- Carries one corner of a loose cooking grate inside a charcoal grill. Four hold each grate, eight a grill, 240,000 a year.
- Datum: the grill's centre plane and the table.
- Grate frame: 4 mm wire, its centre 152 mm out and 281 mm up, running lengthwise.
- Wall: 0.8 mm stainless sheet, leaning out 32° from upright, inner face 157.8 mm out at 281 mm height. Its outside must stay unbroken.
- The grill folds with the rests in it: its two walls then lie parallel, 16.4 mm apart inside. The rest opposite is set 3 mm aside, with its foot turned away.
- Bars of 3 mm may lie across the top of the frame wire with 14.5 mm between them; the rest must not touch them.
- The grate is dropped in from above by hand, must find its place, and must not slide off toward the middle.
- Load: 50 N downward at worst. Hot, greasy, washed often.

The rest has to hold the wire from below and from inside, yet fit between bars 14.5 mm apart. A blade standing edge-on does that: only 0.8 mm of sheet reaches up between them.

The blade has a flat seat at 279 mm and an upright stop 4.5 mm high, 1.2 mm inside the wire, so that the frame drops over its four stops with play. From the stop the edge rises another 2 mm toward the middle, so a frame set down too far in drops into place when the hand pushes it outward. Let go too early, it can stay up on the edge: that slopes only 16°, and dry steel on steel needs about 25° or more to slide by itself. So the grate does not surely find its place, and that need is missed. The stop must stand 4 mm inside the wire instead of 1.2. The wire opposite meets its wall after 3.4 mm, so with one side up on the edge the other can only hang on the wall, which at 58° is steep enough for it to slide down and let the frame drop in.

The blade stands 14.7 mm off the wall, which leaves 1.7 mm to the other wall when the grill is folded. With the stop moved, the sloping edge must therefore shrink from 7 to 4 mm in length, still rising 2 mm; that leaves 2.3 mm.

A foot 13 x 16 mm, turned at a right angle, lies on the wall and takes a spot weld from inside, with no hole or rivet head outside. The seat carries 50 N about 5 mm from the wall: 250 N·mm on a blade 16 mm deep is only about 7 MPa.

It is 304 like the wall, so they weld and weather alike. It is blanked in one stroke and bent once on a multi-slide.

The model, in CadQuery:

```python
"""Grate rest, in the wall's axes: x lengthwise from the blade's middle, y up the slope and z square to the wall, outward.
y and z start at the hinge axis, which lies in the grill's centre plane, HINGE_H over the table (the floor below)."""

from math import cos, radians, sin
import cadquery as cq

LEAN = 32
T, TIGHT_R = 0.8, 0.8  # sheet, inside bend radius
HINGE_H = 44  # hinge axis over the floor
INNER = 8.2  # half the room between the folded walls
FRAME_D = 4
GRATE_H = 281
FRAME_W = 304
REST_W = 16
REST_FOOT = 13
REST_PLAY, REST_STOP, REST_RAMP = 1.2, 4.5, (7, 2)  # the frame lies behind an upright stop
SIN, COS = (f(radians(LEAN)) for f in (sin, cos))


def slope(height, z):
    """The wall's y at which its plane z reaches a height over the floor."""
    return (height - HINGE_H + z * SIN) / COS


def in_wall(x, height):
    """The wall's y and z of a point in end view."""
    return x * SIN + (height - HINGE_H) * COS, x * COS - (height - HINGE_H) * SIN


SEAT_H, STOP_X, REST_KNEE = GRATE_H - FRAME_D / 2, (FRAME_W - FRAME_D) / 2 - REST_PLAY, INNER - T - TIGHT_R - 0.5
REST_TOP = slope(SEAT_H, REST_KNEE)
REST_BLADE = [(REST_TOP, REST_KNEE), (*in_wall(STOP_X, SEAT_H), 0.5), (*in_wall(STOP_X, SEAT_H + REST_STOP), 0.8),
              (*in_wall(STOP_X - REST_RAMP[0], SEAT_H + REST_STOP + REST_RAMP[1]), 1.5), (REST_TOP - REST_W, REST_KNEE)]

# bent foot, with the corners of its tip rounded
foot = (
    cq.Workplane("XZ", origin=(0, REST_TOP - REST_W / 2, 0))
    .moveTo(-T / 2, REST_KNEE)
    .lineTo(-T / 2, INNER - T - TIGHT_R)
    .tangentArcPoint((TIGHT_R + T, TIGHT_R + T))
    .lineTo(REST_FOOT, INNER)
    .lineTo(REST_FOOT, INNER - T)
    .lineTo(T / 2 + TIGHT_R, INNER - T)
    .tangentArcPoint((-TIGHT_R, -TIGHT_R))
    .lineTo(T / 2, REST_KNEE)
    .close()
    .extrude(REST_W / 2, both=True)
    .edges("|Z and >X")
    .fillet(2)
)

# upright blade; its corners are (y, z) or (y, z, radius)
blade = cq.Workplane("YZ").polyline([c[:2] for c in REST_BLADE]).close().extrude(T / 2, both=True)
for y, z, r in (c for c in REST_BLADE if len(c) == 3):
    blade = blade.edges("|X").edges(cq.selectors.NearestToPointSelector((0, y, z))).fillet(r)

result = foot.union(blade)
```
